Two planetary stages of a robot joint run in one fixed internal gear, which must pass 24.7 N m at peak to an aluminium housing. Measured rearwards from the housing wall it seats on, three planets run from -0.75 to 5.25 mm and three more from 9.9 to 12.4 mm, all with 32 teeth, module 0.5, 20°, shift -0.3, on a 12 mm radius; the wall has a 44.02 mm bore, with a bearing's outer ring (41.6 mm bore) 1.5 mm ahead of its face, and on a 48 mm circle six clearance holes for M2 screws with six 2 mm holes midway between them. The room behind the wall is 52.5 mm across, a grease cover grips the gear's rear end on 44 mm diameter, 13.1 mm from the wall, and 2,000 are needed a year.

A planet pitch radius of 8 mm on a 12 mm circle gives a ring of 20 mm pitch radius, so 80 teeth. Both stages share them, and one broach cuts straight through. I turn the blank from heat-treated 42CrMo4 tube and broach it in that state, so no later quench distorts it. The tooth roots lie at 41 mm and the outside is 44 mm, which leaves a 1.5 mm wall.

A flange of 52 x 3.5 mm seats on the housing wall, and the 44 mm pilot ahead of it centres the gear. It stops 0.1 mm short of the bearing, and a 41.8 mm relief keeps its end facing the outer ring only. Six tapped M2 holes clamp the flange. Three blind 2 mm holes, 2.7 mm deep, take spring pins for the torque: 24.7 / (3 × 0.024) = 343 N each. Twelve scallops lighten the flange between the holes.

The part in CadQuery (millimetres):

```python
"""Ring gear. z runs forward along the joint's axis: the housing wall that the flange seats on is at z = 32.5, the gear's rear end at 19.4."""

from math import acos, cos, degrees, pi, radians, sin, tan
import cadquery as cq

BODY_L = 40
LEAD_IN = 0.3  # chamfer on seats and spigots
SLIP = 0.02  # play of pilots and bonded bearing rings
OUTPUT_BEARING = (35, 44, 5)  # 6707-2RS: bore, outside, width; both rings are bonded, so the warm aluminium spreads both alike
SCREW_M = 2
MODULE, PRESSURE_ANGLE = 0.5, 20
SUN_TEETH, PLANET_TEETH = 16, 32
RING_TEETH = SUN_TEETH + 2 * PLANET_TEETH
SHIFT = 0.3  # plus on the suns, minus on planets and ring
RING_THINNING = 0.028  # off the teeth, for backlash; 0.04 with the 0.012 off the front planets' teeth: 0.06 of radial room for run-out, those planets' quench growth and the tilt of the output flange that carries them
RING_TIP_D = MODULE * (RING_TEETH - 1.6 - 2 * SHIFT)  # short tips clear the planets' root fillets
RING_ROOT_D, RING_ROOT_ROUND = MODULE * (RING_TEETH + 2.6 - 2 * SHIFT), 0.15
LIP_T = 1
OUTPUT_BEARING_Z = BODY_L - LIP_T - OUTPUT_BEARING[2]
HOUSING_SEAT_D = OUTPUT_BEARING[1] + SLIP
WALL_Z = OUTPUT_BEARING_Z - 1.5  # inner face of the front wall
FRONT_PCD, FACE_HOLES = 48, 6
MOUNT_ANGLE = 30
DOWELS = 3
DOWEL_D = 2
RING_Z, RING_D = 19.4, HOUSING_SEAT_D - SLIP
RING_TOP_Z = OUTPUT_BEARING_Z - 0.1  # only the flange seats; the pilot is a backstop for the bonded bearing
RING_FLANGE_D, RING_FLANGE_T = 52, 3.5
SCALLOPS, SCALLOP_D, SCALLOP_R = 2 * FACE_HOLES, 6.35, 25.4  # they lighten the flange between its holes
DOWEL_HOLE_L = 2.7  # blind: the floor keeps each pin, and dust, out of the motor's room
RING_RELIEF_D, RING_RELIEF_L = 41.8, 0.6


def polar(r, angle):
    return r * cos(radians(angle)), r * sin(radians(angle))


def angles(count, first=0):
    return [first + k * 360 / count for k in range(count)]


def chamfered_disc(d, z, top_z):
    return (
        cq.Workplane("XY", origin=(0, 0, z))
        .circle(d / 2)
        .extrude(top_z - z)
        .edges("<Z or >Z")
        .chamfer(LEAD_IN)
    )


def teeth_outline(teeth, shift, root_d, tip_d, thinning, tip_round=0):
    """Involute teeth, the first centred on +X."""
    pressure = radians(PRESSURE_ANGLE)
    pitch_r, root_r, tip_r = MODULE * teeth / 2, root_d / 2, tip_d / 2 - tip_round
    base_r = pitch_r * cos(pressure)
    thickness = MODULE * (pi / 2 + 2 * shift * tan(pressure)) - thinning

    def half_angle(r):
        roll = acos(min(base_r / r, 1))
        return degrees(thickness / (2 * pitch_r) + tan(pressure) - pressure - tan(roll) + roll)

    middle_r = (root_r + tip_r) / 2
    root_half, middle_half, tip_half = half_angle(root_r), half_angle(middle_r), half_angle(tip_r)
    outline = cq.Workplane("XY").moveTo(*polar(root_r, -root_half))
    for a in angles(teeth):
        outline = (
            outline
            .threePointArc(polar(middle_r, a - middle_half), polar(tip_r, a - tip_half))
            .threePointArc(polar(tip_d / 2, a), polar(tip_r, a + tip_half))
            .threePointArc(polar(middle_r, a + middle_half), polar(root_r, a + root_half))
            .threePointArc(polar(root_r, a + 180 / teeth), polar(root_r, a + 360 / teeth - root_half))
        )
    return outline.close()


def ring_bore():
    """The spaces of the ring gear; a tooth stands on +X."""
    return (
        teeth_outline(RING_TEETH, -SHIFT, RING_TIP_D, RING_ROOT_D, -RING_THINNING, RING_ROOT_ROUND)
        .extrude(BODY_L)
        .rotate((0, 0, 0), (0, 0, 1), 180 / RING_TEETH)
    )


# Its teeth run as heat-treated and broached, without nitriding
flange_z = WALL_Z - RING_FLANGE_T
ring = (
    chamfered_disc(RING_D, RING_Z, RING_TOP_Z)
    .union(chamfered_disc(RING_FLANGE_D, flange_z, WALL_Z))
    .copyWorkplane(cq.Workplane("XY", origin=(0, 0, RING_TOP_Z)))
    .circle(RING_RELIEF_D / 2)
    .cutBlind(-RING_RELIEF_L)
    .copyWorkplane(cq.Workplane("XY", origin=(0, 0, WALL_Z)))
    .polarArray(FRONT_PCD / 2, 0, 360, FACE_HOLES)
    .hole(SCREW_M, RING_FLANGE_T)
    .polarArray(FRONT_PCD / 2, MOUNT_ANGLE, 360, DOWELS)
    .hole(DOWEL_D, DOWEL_HOLE_L)
    .polarArray(SCALLOP_R, 180 / SCALLOPS, 360, SCALLOPS)
    .hole(SCALLOP_D, RING_FLANGE_T)
    .cut(ring_bore())
)

result = ring
```
